- Seals the lid of a motor's terminal box against dust and water jets.
- The box's opening is 49 × 76 mm, its corners cut off by 7.7 mm to make room for the lid screws, which stand 48 × 75 mm apart.
- The lid has a rebate 1.2 mm deep. Its outer wall runs 2 mm outside the opening's edge; toward the inside it is open.
- Outside the rebate, lid and box meet metal to metal, since that joint earths the lid.
- The lid is taken off on site to connect cables, and the seal must not fall out.
- Oil mist, up to about 100 °C.
- 6,000 a year.

Because the lid seats on metal, the rebate and not the screws decides the squeeze. A sheet 1.5 mm thick in a depth of 1.2 mm is pressed by 20 %, however hard the screws are tightened.

The strip is 1.8 mm wide and starts at the opening's edge. That leaves 0.2 mm to the rebate's outer wall, and the squeezed rubber can bulge inward, where the rebate is open. It passes inside the screws, so their holes need no seals of their own.

NBR stands the oil. At 100 °C it is near its limit, so I count it as a part to renew in service. The shape is flat, which suits a steel-rule die, and sheet with an adhesive back keeps it in the lid when that comes off.

The part in build123d (millimetres):

```python
"""Lid gasket. Self-adhesive; it stays in the lid and runs inside the screws."""

from build123d import *

BOX_W = 56
BOX_L = 83
BOX_WALL, BOX_FILL = 3.5, 7.7
GASKET_T = 1.5
GASKET_W = 1.8


def box_opening(inset=0):
    """The inside of the terminal box; its corners are filled for the lid screws."""
    with BuildSketch() as opening:
        Rectangle(BOX_W - 2 * (BOX_WALL + inset), BOX_L - 2 * (BOX_WALL + inset))
        chamfer(opening.vertices(), BOX_FILL)
        fillet(opening.vertices(), 3)
    return opening.sketch


with BuildPart() as gasket:
    with BuildSketch():
        add(box_opening())
        offset(amount=GASKET_W)
        add(box_opening(), mode=Mode.SUBTRACT)
    extrude(amount=GASKET_T)

result = gasket.part
```
